On the side of a switch box, this plate holds the handle's two end stops and lets a padlock hold it in off. Datum: the shaft axis on the box's outer face; x toward the door, z up.

A 17 mm bush stands out at the datum. The stops are pins 8 mm across, at (5.4, -24.7) and (6.7, 40.2). A 150 N pull on the handle loads one with up to 600 N.

When off, the handle's line points 48° below x. Its hub plate is 4.5 off the box face. Square to that line, 32 along it, stands a 3 mm riser with a 19 x 9 slot, the 19 running outward. The slot's centre is 16.5 to the upper side of the line and 23.25 off the box. A second such slot, only 1.5 to that side, is for another padlock and must stay free. Beyond the riser the handle's arm passes 39 off the box. Shackles are 8 mm. Indoors, painted, 3,000 yearly.

Both jobs need a plate firmly on the box and one tab standing up from it, so I cut 2.5 mm DC01 by laser, bend it once and spot-weld it on. It is painted with the box. At 2.5 it leaves 2 mm under the handle's hub.

A 17.2 hole lets the bush through. The bush comes only after welding, so a jig pin through this hole and the box's own 17.2 hole centres the plate. Arms 15 wide run out to the stops, each with an 8.2 hole for its pin to be welded in. At 600 N the hole edge bears 600 / (8 x 2.5) = 30 MPa. Tipping is harder on it: the handle's 3 mm hub plate meets the pin 6 off the box, 4.75 above the middle of this plate, which makes 600 x 4.75 = 2850 N mm. An arm bending alone would see 2850 / (15 x 2.5² / 6) = 182 MPa, and DC01 is sure of only 140. Pushed askew, the arm twists as well, but the stress comes no higher. So DC01 will not do, and the plate must change to S355MC of the same thickness, which is sure of 355 and takes the same bend and spot welds.

The padlock tab stands 37.5 along the handle's line, just beyond the riser, with about 2.75 mm between them. It carries the same 19 x 9 slot in line with the handle's upper one. It is 17 wide, leaving 4 mm each side of the slot, and 37.5 high, so the handle's arm clears it by 1.5.

The rest is part of a disc of 50 radius.

The part in CadQuery (millimetres):

```python
"""Dial plate. X points toward the door, Y up (the brief's z) and Z into the box, whose outer face is Z = 0."""

import math
import cadquery as cq

WIDTH = 215
SIDE = WIDTH / 2
HANDLE_ANGLE = -48
HANDLE_TRAVEL = 80
HANDLE_W = 35
HANDLE_OFFSET = 9
HANDLE_Y = 112
LONG_ARM = (32, 87, 37.5)
LOCK_SLOT, LOCK_ROWS = (19, 9), (HANDLE_OFFSET + 7.5, HANDLE_OFFSET - 7.5)  # the slots end short of the bends
BUSH_D = 17
DIAL_T = 2.5
DIAL_R = 50
STOP_D = 8
STOP_OFF = 22
STOP_ON = 27
EAR_R = 2.5


def turned(point, angle):
    x, y = point
    c, s = math.cos(math.radians(angle)), math.sin(math.radians(angle))
    return (x * c - y * s, x * s + y * c)


STOPS = [turned((STOP_OFF, HANDLE_OFFSET - (HANDLE_W + STOP_D) / 2), HANDLE_ANGLE),
         turned((STOP_ON, HANDLE_OFFSET + (HANDLE_W + STOP_D) / 2), HANDLE_ANGLE + HANDLE_TRAVEL)]


def ear(reach, sides, high, thickness):
    """Tongue along +X between two sides, bent square at the reach; its plate lies on the same side of Z = 0 as its tip."""
    root, inner, outer, face = reach - 13, reach - thickness / 2, reach + thickness / 2, math.copysign(thickness, high)
    middle = (sides[0] + sides[1]) / 2
    return (
        cq.Workplane("XZ", origin=(0, sides[1], 0))
        .polyline([(root, 0), (outer, 0), (outer, high), (inner, high), (inner, face), (root, face)])
        .close()
        .extrude(sides[1] - sides[0])
        .edges(cq.selectors.NearestToPointSelector((outer, middle, 0)))
        .fillet(EAR_R + thickness)
        .edges(cq.selectors.NearestToPointSelector((inner, middle, face)))
        .fillet(EAR_R)
    )


def lock_tab():
    """Stands behind the handle's riser when the switch is off; a padlock goes through both."""
    reach, row, half, foot = LONG_ARM[0] + 5.5, LOCK_ROWS[0], 8.5, SIDE - HANDLE_Y
    lock_slot = (
        cq.Workplane("YZ", origin=(reach, 0, 0))
        .center(row, foot - LONG_ARM[2] / 2)
        .slot2D(*LOCK_SLOT, angle=90)
        .extrude(DIAL_T, both=True)
    )
    return (
        cq.Workplane("XY")
        .polyline([(0, 0), (reach - 10, row - half), (reach - 10, row + half), (0, row + half)])
        .close()
        .extrude(-DIAL_T)
        .union(ear(reach, (row - half, row + half), foot - LONG_ARM[2] + 4.5, DIAL_T))
        .cut(lock_slot)
    )


dial = (
    cq.Workplane("XY")
    .moveTo(-45, -20)
    .lineTo(7, -20)
    .lineTo(7, math.sqrt(DIAL_R**2 - 7**2))
    .threePointArc((0, DIAL_R), (-45, math.sqrt(DIAL_R**2 - 45**2)))
    .close()
    .extrude(-DIAL_T)
    .union(cq.Workplane("XY").circle(17).extrude(-DIAL_T))
)

for x, y in STOPS:
    width = 2 * STOP_D - 1
    dial = dial.union(
        cq.Workplane("XY")
        .center(x / 2, y / 2)
        .slot2D(math.hypot(x, y) + width, width, math.degrees(math.atan2(y, x)))
        .extrude(-DIAL_T)
    )

dial = dial.union(lock_tab().rotate((0, 0, 0), (0, 0, 1), HANDLE_ANGLE))

holes = (
    cq.Workplane("XY")
    .circle(BUSH_D / 2 + 0.1)
    .pushPoints(STOPS)
    .circle(STOP_D / 2 + 0.1)
    .pushPoints([(-38, -14)])
    .circle(1.5)
    .extrude(-DIAL_T)
)

result = dial.cut(holes)
```
